A field robot's head turns a depth camera and a small light module together, and this part carries both on the pan servo's horn. Datum is the pan axis at the horn's top face. The horn is a cross with screw holes 7 mm before and behind the axis and 11.5 mm to each side, driven from below; its centre screw, with a 4 mm head, is driven from above once this part is on. The camera, 90 × 25 × 25 mm and 72 g, has two M3 holes 45 mm apart in its back, to sit 55 to 65 mm up. The light, 12 mm across and 35 mm long, must point the same way below it and be adjustable. A stalk may push the camera sideways with 10 N. It works outdoors; yearly need is one.

Foot, post and crossbar form one PETG print. The foot, 36 × 22 × 3 mm, has four bosses for the horn's screws and a 5 mm hole that lets the centre screw and driver through.

The post is 20 mm wide and 3 mm thick. The stalk's push bends it with 10 × 58 = 580 N mm, or 580 / (3 × 20² / 6) = 2.9 MPa at the foot. It is printed lying on its side, so this stress runs along the layers and not across them. Two triangular braces, 20 mm high, stiffen the post fore and aft, where it is thin.

A crossbar of 53 × 20 mm puts the camera's holes 61 mm up. The light passes through the post at 25 mm, in a 12.3 mm bore with a 7 mm long collar behind. It slides and turns there until one screw from above holds it.

The part in FreeCAD (millimetres):

```python
"""Camera bracket."""

import FreeCAD as App
import Part
from FreeCAD import Vector

SIDES = (-1, 1)
CLEAR = {2.2: 2.4, 2.5: 2.9, 2.9: 3.2, 3: 3.4, 4: 4.5, 5: 5.5, 6: 6.6, 8: 8.4}  # clearance holes
PILOT = {2: 1.6, 2.2: 1.8, 2.9: 2.3}  # for tapping screws in plastic
HORN_ARM_W = 5
HORN_BOSS_H = 5.5
PAN_HORN_HOLES = [(7, 0), (0, 11.5), (-7, 0), (0, -11.5)]
PLATFORM, PLATFORM_Y, UPRIGHT_W, UPRIGHT_T, BRACE_T, BRACE_H = (36, 22, 3), 1, 20, 3, 2, 20
UPRIGHT_Y = PLATFORM_Y + PLATFORM[1] / 2 - UPRIGHT_T
LASER_D = 12
LASER_Z = 25
COLLAR_D, COLLAR_L, COLLAR_LUG = 17, 7, 6  # holds the laser behind the post
CAMERA_Z = 61
CAMERA_HOLES = 45
CROSSBAR = (53, 20)


def block(xs, ys, zs):
    """A box between two x, two y and two z."""
    size = [b - a for a, b in (xs, ys, zs)]
    return Part.makeBox(*size, Vector(xs[0], ys[0], zs[0]))


def rod(d, start, end):
    """A cylinder from one point to another."""
    start, end = Vector(*start), Vector(*end)
    return Part.makeCylinder(d / 2, (end - start).Length, start, end - start)


def about(middle, size):
    return middle - size / 2, middle + size / 2


w, l, t = PLATFORM
back = UPRIGHT_Y + UPRIGHT_T

platform = block(about(0, w), about(PLATFORM_Y, l), (0, t))
platform = platform.makeFillet(1, [e for e in platform.Edges if e.BoundBox.ZLength > t / 2])
holes = [rod(5, (0, 0, 0), (0, 0, t))]  # for the horn's screw

upright = block(about(0, UPRIGHT_W), (UPRIGHT_Y, back), (0, CAMERA_Z))
crossbar = block(about(0, CROSSBAR[0]), (UPRIGHT_Y, back), about(CAMERA_Z - 3, CROSSBAR[1]))
crossbar = crossbar.makeFillet(2, [e for e in crossbar.Edges if e.BoundBox.YLength > UPRIGHT_T / 2])
parts = [upright, crossbar]
for s in SIDES:
    x = s * CAMERA_HOLES / 2
    holes.append(rod(CLEAR[3], (x, UPRIGHT_Y, CAMERA_Z), (x, back, CAMERA_Z)))

for x in (-UPRIGHT_W / 2, UPRIGHT_W / 2 - BRACE_T):
    corners = [
        Vector(x, PLATFORM_Y - l / 2 + 2, t),
        Vector(x, UPRIGHT_Y, t),
        Vector(x, UPRIGHT_Y, t + BRACE_H),
    ]
    profile = Part.makePolygon(corners + corners[:1])
    parts.append(Part.Face(profile).extrude(Vector(BRACE_T, 0, 0)))

for x, y in PAN_HORN_HOLES:
    parts.append(rod(HORN_ARM_W, (y, -x, t), (y, -x, HORN_BOSS_H)))
    holes.append(rod(PILOT[2.2], (y, -x, 0), (y, -x, HORN_BOSS_H)))

screw, lug = back + COLLAR_L / 2, LASER_Z + LASER_D / 2 + COLLAR_LUG
parts.append(rod(COLLAR_D, (0, back, LASER_Z), (0, back + COLLAR_L, LASER_Z)))
parts.append(block(about(0, COLLAR_LUG), about(screw, COLLAR_L), (LASER_Z, lug)))
holes.append(rod(PILOT[2.2], (0, screw, LASER_Z), (0, screw, lug)))
holes.append(rod(LASER_D + 0.3, (0, UPRIGHT_Y, LASER_Z), (0, back + COLLAR_L, LASER_Z)))

bracket = platform.multiFuse(parts).removeSplitter()
for hole in holes:
    bracket = bracket.cut(hole)

result = bracket
Part.show(result)
```
